A drone's battery is changed in the field without tools. This part carries and guides it.

Datum: hub centre, y to the rear, z from the top of four spacers, mm.
- Spacers with M3 threads at (±66, ±62).
- An electronics cover lies below; the part's flat underside presses it down.
- Battery: 118 wide, 168 long, 65 high, 2.55 kg. It slides in from behind and comes to rest centred at y = −6.
- Foam 3 thick goes under, beside, above and in front of it. Allow 1 of play in width.
- A webbing strap, 20 x 1.5, closes behind it and needs an anchor on each side.
- The canopy leaves 155 of width at z = 0, 146 at z = 75, and 85 of height.
- Load: 75 N in any direction, three times the battery's weight.
- Outdoors, damp; 120 a year.

A tray bent from one sheet gives floor, guides and stop without joints. It is 2 mm 5052-H32, laser-cut, bent and anodised.

Two rails stand 125 mm apart: the battery's 118, two pads of 3 and 1 of play. They rise to 75 mm and turn inward, 16 mm wide overall, so the battery cannot lift out. Inside, 71 mm holds the battery and the pads above and below. A 16 mm lip at the front is the stop.

The rails are 100 mm long and end 6 mm short of the ears that reach out to the spacers, so bends and ears do not meet. The flanges are bent first, while the sheet is still flat, then the lip, then the rails.

Each rail has a 3 x 22 mm slot near its rear end for the strap. Six windows in the floor and two in each rail save weight. The underside stays flat, to press on the cover.

CAD program (CadQuery, mm):

```python
"""Battery deck. The pack slides in from behind, between two rails and under their flanges, up to the lip; all of them are padded."""

import cadquery as cq

CLEAR = {3: 3.4, 4: 4.5, 6: 6.6}
SHEET = 2
DECK_SCREW = (66, 62)
DECK_Y = -6
BATTERY = (118, 168, 65)
DECK_WINDOW_X = 24
RAIL_LENGTH, RAIL_H, RAIL_FLANGE, RAIL_CORNER, RAIL_PAD, RAIL_PLAY, LIP_H = 100, 75, 16, 4, (100, 12, 3), 1, 16
RAIL_WINDOW, RAIL_WINDOW_Y, RAIL_SLOT, RAIL_SLOT_Y, RAIL_MIDDLE = (32, 40), (-28, 10), (3, 22), 42, 40
RAIL_GAP = BATTERY[0] + 2 * RAIL_PAD[2] + RAIL_PLAY
LIP_Y, BATTERY_BACK = DECK_Y - BATTERY[1] / 2 - RAIL_PAD[2], DECK_Y + BATTERY[1] / 2
BEND_INSIDE, BEND_OUTSIDE = SHEET, 2 * SHEET


def deck_floor():
    length = BATTERY_BACK - LIP_Y - SHEET
    floor = (
        cq.Workplane("XY")
        .center(0, BATTERY_BACK - length / 2)
        .rect(RAIL_GAP - 2 * SHEET, length)
        .extrude(SHEET)
        .edges("|Z")
        .fillet(8)
    )
    # ears for the spacers
    ears = (
        cq.Workplane("XY")
        .pushPoints([(0, -DECK_SCREW[1]), (0, DECK_SCREW[1])])
        .slot2D(2 * DECK_SCREW[0] + 12, 12)
        .extrude(SHEET)
    )
    windows = (
        cq.Workplane("XY", origin=(0, DECK_Y, 0))
        .rarray(2 * DECK_WINDOW_X, 52, 2, 3)
        .rect(36, 40)
        .extrude(SHEET)
        .edges("|Z")
        .fillet(6)
    )
    screws = (
        cq.Workplane("XY")
        .rarray(2 * DECK_SCREW[0], 2 * DECK_SCREW[1], 2, 2)
        .circle(CLEAR[3] / 2)
        .extrude(SHEET)
    )
    return floor.union(ears).cut(windows).cut(screws)


def rails():
    """Both rails, as a bent tube that is open between the flanges."""
    width = RAIL_GAP + 2 * SHEET
    upright = (True, True, False)
    outside = cq.Workplane("XY").box(width, RAIL_LENGTH, RAIL_H, centered=upright).edges("|Y").fillet(BEND_OUTSIDE)
    inside = (
        cq.Workplane("XY", origin=(0, 0, SHEET))
        .box(RAIL_GAP, RAIL_LENGTH, RAIL_H - 2 * SHEET, centered=upright)
        .edges("|Y")
        .fillet(BEND_INSIDE)
    )
    opening = cq.Workplane("XY").box(width - 2 * RAIL_FLANGE, RAIL_LENGTH, RAIL_H, centered=upright)
    return outside.cut(inside).cut(opening).edges("|Z").edges(">Z").fillet(RAIL_CORNER)


def lip():
    front, back = LIP_Y - SHEET, LIP_Y + 1.5 * SHEET
    return (
        cq.Workplane("YZ")
        .polyline([(back, 0), (front, 0), (front, LIP_H), (LIP_Y, LIP_H), (LIP_Y, SHEET), (back, SHEET)])
        .close()
        .extrude(RAIL_LENGTH / 2, both=True)
        .edges("|X and <Y and <Z")
        .fillet(BEND_OUTSIDE)
        .edges(cq.selectors.NearestToPointSelector((0, LIP_Y, SHEET)))
        .fillet(BEND_INSIDE)
        .edges("|Y and >Z")
        .fillet(RAIL_CORNER)
    )


def rail_openings():
    """Windows and the strap's slot; x runs along the rail, and y up from its middle."""
    plane = cq.Workplane("YZ", origin=(0, 0, RAIL_MIDDLE))
    windows = (
        plane.pushPoints([(y, 0) for y in RAIL_WINDOW_Y])
        .rect(*RAIL_WINDOW)
        .extrude(RAIL_GAP, both=True)
        .edges("|X")
        .fillet(6)
    )
    slot = (
        cq.Workplane("YZ", origin=(0, 0, RAIL_MIDDLE))
        .center(RAIL_SLOT_Y, 0)
        .rect(*RAIL_SLOT)
        .extrude(RAIL_GAP, both=True)
        .edges("|X")
        .fillet(1)
    )
    return windows.union(slot)


result = deck_floor().union(rails()).union(lip()).cut(rail_openings())
```
